Where the two doors of an electrical cabinet meet, a post must back their seal against conductive dust and hold one safety sensor for each door. It goes in after a control panel 720 mm wide has passed through the cabinet's opening, which is 736 wide between its edge strips, and 40 are needed a year. From the centre of the opening, the rails above and below are at z ±170.5, the strips in front of which it stands have M3 threads at x ±15, z ±164.5, a foam seal 20 wide runs down the middle of its rear face and takes only the doors' light pressure, and the M12 sensors sit at x ±30, z 133.5, each with a nut 18 across flats on both faces.

A welded post would split the 736 opening, and the 720 panel could no longer go in or out. This one is therefore a separate flat piece with four 3.4 mm holes for M3 screws. It is 340 long between rails 341 apart, so it slips in with 0.5 to spare at each end.

The post is 44 wide and 3 thick. That is too narrow for the sensors, whose holes reach out to x 36.25 and whose nuts reach 40.4. At their height it widens to a tab of 90 × 28, which gives each nut a full seat. The holes are 12.5 for the M12 bodies.

Laser cutting makes the outline and all the holes in one step. As nothing is welded to it, the post can be of galvanised sheet, which needs no paint.

CAD program (FreeCAD, mm):

```python
"""Mullion, drawn lying flat: the brief's z is y here, from the same centre, and z = 3 is the rear face."""

import FreeCAD as App
import Part
from FreeCAD import Vector


def grid(us, vs):
    return [(u, v) for v in vs for u in us]


def both(size, middle=0):
    return (middle - size, middle + size)


CLEAR = {3: 3.4, 4: 4.5, 5: 5.5, 6: 6.6, 8: 9}
TUBE = 40
TABLE_Z = 560
PLATE = 12
PAD_T = 7
FRAME_TOP = TABLE_Z - PLATE - PAD_T
LEG_TOP = FRAME_TOP - TUBE
CASTOR_H = 108
LEG_FOOT = CASTOR_H + PLATE
SILL = LEG_FOOT + TUBE
CORNER_R = 2
DOOR_Z = (SILL + LEG_TOP) / 2
STRIP_T = 3
REBATE = 12
DOOR_SENSORS = grid(both(30), [464])
DOOR_SENSOR_D, SENSOR_TAB = 12, (90, 28, 4)
MULLION_W = 44
MULLION_SCREWS = grid(both(15), (SILL + REBATE / 2, LEG_TOP - REBATE / 2))


def oblong(width, height, radius, y=0):
    box = Part.makeBox(width, height, STRIP_T, Vector(-width / 2, y - height / 2, 0))
    corners = [e for e in box.Edges if e.BoundBox.ZLength > STRIP_T / 2]
    return box.makeFillet(radius, corners)


def holes(places, diameter, depth):
    return [Part.makeCylinder(diameter / 2, depth, Vector(x, z - DOOR_Z, 0)) for x, z in places]


post = oblong(MULLION_W, LEG_TOP - SILL - 1, CORNER_R)
post = post.fuse(oblong(*SENSOR_TAB, DOOR_SENSORS[0][1] - DOOR_Z)).removeSplitter()
post = post.cut(
    holes(DOOR_SENSORS, DOOR_SENSOR_D + 0.5, STRIP_T)
    + holes(MULLION_SCREWS, CLEAR[3], STRIP_T)
)

result = post
Part.show(result)
```
